The lower half of a toy quadcopter's removable battery, which a child slides in from the tail and releases with one finger. Millimetres from the craft's centre at floor level; y points to the nose, z up.

- Contents: a pouch cell 17 × 30 × 7, with 0.7 more height for tape and swelling; a plug 4.8 wide and 3.4 high on the axis z 14.5, its back at y 12 and tip at y 18.8, with a flange 6.8 wide at y 12.9 to 13.8.
- The craft's socket begins at y 15.3 and pushes back with up to 15 N.
- A lid closes the case at z 18.5 and is never reopened.
- Hull: rails at x ±4.4, top z 9.6; side walls at x ±10. A catch faces the nose at y −30.7, in a window 4.6 wide; its top is level with the rails.
- The hull's floor ends at y −32; the tail cap ends at y −35.5.
- 200,000 a year.

A latch that a child uses daily should have no loose parts, so I cut it from the tray's own floor. Two slits free a tongue 5.8 mm wide and 1.1 mm thick, rooted at y −20.5. It carries a barb 0.8 mm deep and ends in a tab under the tail. Lifting the barb clear takes about 2 N at the tab and strains the root by 1.1%, which suits ABS. The barb's front is a ramp, so the battery latches itself when pushed home. The cell ends 0.3 mm behind the root, so nearly all of the tongue has room to rise.

The plug's flange is trapped between the front wall and a rib behind it, so the 15 N goes into the case and not into the leads.

The tray is an injection moulding with 1.1 mm walls, 19.6 mm wide at the rim. That leaves at least 0.2 mm to the hull on each side. The ultrasonic weld needs a fine ridge along the rim to start it: on a flat rim the sound would have to soften the wall's whole 1.1 mm at once, and the weld would be patchy. So the rim is moulded at z 18.4, 0.1 mm below the closed lid, and carries a pointed ridge 0.55 mm wide and 0.35 mm high along its middle, on each side from the tongue's slit round to the plug's notch; melted, it fills that 0.1 mm.

The model, in CadQuery:

```python
"""Battery tray, as it is moulded: the ridge on its rim starts the lid's weld and melts flat."""

import cadquery as cq

RIB_DRAFT = 0.6
GAP, LEAD = 0.1, 0.3  # between mouldings; lead-in chamfers
TAIL_Y = -35.5
CATCH_Y, CATCH_HALF = -30.7, 2.0
CASE_LOW, CASE_FLOOR, CASE_SEAM, CASE_HALF, CASE_NOSE, CASE_WALL = 9.7, 10.8, 18.5, 9.8, 15, 1.1
CASE_TAIL = TAIL_Y + 2
CASE_CORNER = 0.8
DIRECTOR_W, DIRECTOR_H, DIRECTOR_ANGLE = 0.55, 0.35, 70  # the ridge on the rim at which the ultrasonic weld starts
MOULDED_RIM = CASE_SEAM - 0.1  # the melted ridge fills the rest
TONGUE_HALF, TAB_LOW, TAB_T = 2.9, 7, 1.2
TONGUE_ROOT = -20.5
TONGUE_SLIT = 0.8
BARB = 0.8
BARB_LAND = 0.5
BARB_RAMP = 2
PLUG_Z = 14.5
PLUG_SIZE = (4.8, 6.8, 3.4)
PLUG_Y = CASE_NOSE - 3


def both_sides(points):
    """A closed outline from its right half."""
    return [*points, *((-x, y) for x, y in reversed(points) if x)]


def rise(points, z0, z1, draft=RIB_DRAFT):
    """An outline drawn at z0 and carried up or down to z1, narrowing by the draft."""
    return cq.Workplane("XY", origin=(0, 0, z0)).polyline(points).close().extrude(z1 - z0, taper=draft)


def rib(x0, x1, y0, y1, z0, z1):
    return rise([(x0, y0), (x1, y0), (x1, y1), (x0, y1)], z0, z1)


def across(points, half):
    """A (y, z) outline carried from x = -half to half."""
    return cq.Workplane("YZ").polyline(points).close().extrude(half, both=True)


def case_plan(tail):
    return both_sides([(CASE_HALF, tail), (CASE_HALF, CASE_NOSE - CASE_CORNER), (CASE_HALF - CASE_CORNER, CASE_NOSE)])


floor, inner, plug_half = CASE_FLOOR, CASE_HALF - CASE_WALL, PLUG_SIZE[0] / 2 + 1.5 * GAP
tray = (
    rise(case_plan(CASE_TAIL), MOULDED_RIM, CASE_LOW)
    .faces("<Z").edges().chamfer(LEAD)
    .cut(rise(both_sides([(inner, CASE_TAIL + CASE_WALL), (inner, CASE_NOSE - 1.5), (inner - 0.4, CASE_NOSE - CASE_WALL)]), CASE_SEAM, floor))
    .union(rib(-plug_half - 2 * CASE_WALL, plug_half + 2 * CASE_WALL, PLUG_Y - 0.5, PLUG_Y + 0.8, floor, PLUG_Z + 1))  # backs the plug's flange
    .cut(rib(-plug_half, plug_half, PLUG_Y - 1, CASE_NOSE + 1, CASE_SEAM, PLUG_Z - PLUG_SIZE[2] / 2))
)

# The latch: a tongue in the floor, with a barb and the tab under the tail
root, barb, tab = TONGUE_ROOT + 0.5, CATCH_Y + GAP, TAIL_Y + GAP
tray = (
    tray
    .cut(rib(-TONGUE_HALF - TONGUE_SLIT - 0.1, TONGUE_HALF + TONGUE_SLIT + 0.1, TAIL_Y - 1, TONGUE_ROOT, CASE_SEAM + 0.5, CASE_LOW))
    .union(across([(root, CASE_LOW), (tab + TAB_T + GAP, CASE_LOW), (tab + TAB_T, TAB_LOW), (tab, TAB_LOW), (TAIL_Y, floor), (root, floor)], TONGUE_HALF))
    .union(across([(barb, CASE_LOW), (barb, CASE_LOW - BARB), (barb + BARB_LAND, CASE_LOW - BARB), (barb + BARB_LAND + BARB_RAMP, CASE_LOW)], CATCH_HALF))
)

# The energy director: a ridge along the middle of the rim, from the tongue's slit round to the plug's notch
lines = []
for inset in ((CASE_WALL - DIRECTOR_W) / 2, (CASE_WALL + DIRECTOR_W) / 2):
    flank, tail, nose, corner = CASE_HALF - inset, CASE_TAIL + inset, CASE_NOSE - inset, CASE_CORNER - inset / 2
    lines.append([(TONGUE_HALF + TONGUE_SLIT + 1, tail), (flank, tail), (flank, nose - corner), (flank - corner, nose), (PLUG_SIZE[0] / 2 + 1, nose)])
director = rise([*lines[0], *reversed(lines[1])], MOULDED_RIM, MOULDED_RIM + DIRECTOR_H, DIRECTOR_ANGLE / 2)

result = tray.union(director).union(director.mirror("YZ"))
```
